In a relay socket, each relay pin needs a spring contact that joins it to a brass strip.
1. The pin is 2.36 mm thick and comes straight down through a 2.8 mm hole, so it may sit 0.22 mm off centre.
2. The strip's flat top lies 12.9 mm below the underside of the deck that has the hole. The contact is welded there.
3. Eleven pins stand 32.7° apart on a 19.05 mm circle. Walls up to 1.25 mm thick run along the radii midway between them. Outside one pin a cross rib, as high as the walls, stands with its face 2.65 mm from the centre of the pin's hole.
4. Current is 10 A. Pulling out all eleven pins together should take 20 to 80 N; assume friction of 0.25.
5. The contact must still spring back after repeated relay changes, at up to 70 °C ambient.
6. Quantity: 2.2 million a year.

Pull-out sets the force. Two faces per pin at 5.5 N give 11 x 2 x 5.5 x 0.25 = 30 N, inside the range. I use a U with two leaves, stamped and bent from 0.6 mm hard phosphor bronze, which springs well and still conducts.

The U is about 12.5 mm high, nearly all the room, because long leaves keep the stress down. The waist is about 1.3 mm wide, so each leaf yields 0.53 mm. An off-centre pin takes away 0.22 mm and still leaves contact on both sides. At an estimated 5.5 N, the root sees 5.5 x 10.5 / (2.8 x 0.6² / 6) = 344 MPa, rising to nearly 500 with the pin off centre. The strip therefore needs a proof stress of 530 MPa.

The leaves spread along the radius and taper from 2.8 toward 2.2 mm, as the walls close in toward the centre. Flared tips guide the pin, and it rubs on smooth bent faces, not cut edges.

At the pin with the cross rib, a plain outer tip lacks room. It stands 1.91 mm from the centre, 0.74 mm short of the rib. With the pin 0.22 mm off centre that way, the leaf yields 0.53 + 0.22 = 0.75 mm at the waist and about 0.9 mm at the tip, so it jams on the rib by about 0.16 mm. Both tips therefore have a 30° bevel on the outer face, coined before bending, which ends them 1.6 mm from the centre, 1.05 mm short of the rib. The edge that remains is 0.24 mm thick and moves about 0.93 mm, which leaves it about 0.12 mm free. A shorter flare would clear the rib too, but would narrow the mouth, which is now as wide as the hole above it.

CAD program (build123d, mm):

```python
"""Pin clip."""

from build123d import *

CLIP_ROOT, CLIP_TIP, CLIP_FLOOR, CLIP_FLARE = 2.8, 2.2, 1.2, (0.75, 1.3)
PIN_CLIP = (0.6, 1.2, 12.4)
TIP_REACH = 1.6  # from the middle to the bevel outside each tip, which clears the cross rib


def bent(line, thickness, radius):
    """The section of a sheet that is bent along a middle line, with that inside radius."""
    with BuildSketch(mode=Mode.PRIVATE) as section:
        with BuildLine():
            FilletPolyline(line, radius=radius + thickness / 2) if len(line) > 2 else Line(line)
        trace(line_width=thickness)
    return section.sketch


def clip_line(thickness, waist, height):
    """A clip's middle line from tip to tip: flare, waist, floor, waist, flare."""
    neck, (out, up) = (waist + thickness) / 2, CLIP_FLARE
    half = [(CLIP_FLOOR / 2 + 2.5 * thickness, thickness / 2), (neck, height - up), (neck + out, height)]
    return [(-x, z) for x, z in reversed(half)] + half


def make_clip(thickness, waist, height):
    """A U whose two tapered leaves press on a pin with their rolled faces; its floor is welded to a strip"""
    with BuildPart() as clip:
        with BuildSketch(Plane.XZ):
            add(bent(clip_line(thickness, waist, height), thickness, 2 * thickness))
            # Bevels outside the flared tips
            with Locations((TIP_REACH + 0.5, height), (-TIP_REACH - 0.5, height)):
                Rectangle(1, 2 * CLIP_FLARE[1], mode=Mode.SUBTRACT)
        extrude(amount=CLIP_ROOT / 2, both=True)
        with BuildSketch(Plane.YZ):
            Polygon((CLIP_ROOT / 2, height / 2), (CLIP_ROOT / 2, height + thickness), (CLIP_TIP / 2, height + thickness), align=None)
            mirror(about=Plane.YZ)
        extrude(amount=height, both=True, mode=Mode.SUBTRACT)
    return clip.part


result = make_clip(*PIN_CLIP)
```
